- Two of these hold a row of eight battery cells pressed together between end plates, for the life of a home battery.
- With the row pressed, the seats on the two end plates are 438.5 mm apart. The plates are 162 mm wide, with corners rounded to 5.5 mm.
- Each seat is a groove, 1 mm deep and 16.4 mm high. The grooves begin about 20 and 80 mm above the plates' lower edge.
- The cells are 160 mm wide, with aluminium cases in thin plastic film.
- Beside the end plates, 2 mm is free before the space of the next row begins.
- Foam pads in the row, squeezed by 7 mm in all, push the plates apart with about 3,000 N, an estimate, so each hoop takes 1,500 N.
- In assembly a press can squeeze the row 3 mm further.
- Dry, up to 35 °C outside the case. 18,000 a year.

The 2 mm beside the row leaves no room for tie rods or nuts, so I use a flat band. It is stainless strip, 16 × 0.8 mm, bent to a rectangle and butt-welded before assembly. With the row squeezed 3 mm further, the closed hoop slides into its grooves, and no tensioning on the row is needed.

- **Section:** each hoop pulls with two strands, 1,500 N / (2 × 16 × 0.8 mm²) = 59 MPa. At that stress a long side stretches only 59 / 200,000 × 438 = 0.13 mm. The corners give more, as shown below.
- **Inside size:** 438.5 × 162 mm, which keeps the strip 1 mm away from the cells.
- **Corners:** R2.4 inside, three times the thickness. They clear the rounded edges of the plates by up to 0.6 mm, so the pull bends them: 750 N in each strand × 2.7 mm is about 2,000 N mm, and the strip begins to yield at 210 MPa × 16 × 0.8² / 6 = 360 N mm. The corners then settle toward the plates. That frees at most 0.54 mm of strip at each corner and lets the plates move up to 1.1 mm apart. With the stretch, this takes 1.2 mm of the pads' 7 mm, so they stay squeezed by at least 5.8 mm and still hold the row. They lose about a sixth of their pressure if it falls evenly with the squeeze. Foam that is let out can lose more, so the pads' force must be measured at 5.8 mm, coming back from the press's 10 mm.
- **Weld:** in the middle of a long side, where the strip is straight and only pulled.
- **Powder coating:** adds a layer between the steel and the cells' film.

The part in FreeCAD (millimetres):

```python
"""Hoop."""

import FreeCAD as App
import Part
from FreeCAD import Vector

FILM = 0.5
SEAM = 0.2
CELL_T = 50
CELLS = 8
CELL_PITCH = CELL_T + FILM
ROW_L = CELLS * CELL_PITCH - FILM
PAD_GAP = 6.5
END_T = 12
END_W = 162
END_SPAN = ROW_L + 2 * PAD_GAP + END_T
HOOP_T = 0.8
HOOP_W = 16
HOOP_R = 2.4
HOOP_GROOVE = 1
HOOP_L = END_SPAN + END_T - 2 * HOOP_GROOVE


def rounded_box(length, width, radius):
    box = Part.makeBox(length, width, HOOP_W, Vector(-length / 2, -width / 2, 0))
    uprights = [e for e in box.Edges if e.BoundBox.ZLength > HOOP_W / 2]
    return box.makeFillet(radius, uprights)


outer = rounded_box(HOOP_L + 2 * HOOP_T, END_W + 2 * HOOP_T, HOOP_R + HOOP_T)
inner = rounded_box(HOOP_L, END_W, HOOP_R)
seam = Part.makeBox(SEAM, 4 * HOOP_T, HOOP_W,
                    Vector(-SEAM / 2, END_W / 2 - 2 * HOOP_T, 0))  # butt weld
hoop = outer.cut(inner).cut(seam)

result = hoop
Part.show(result)
```
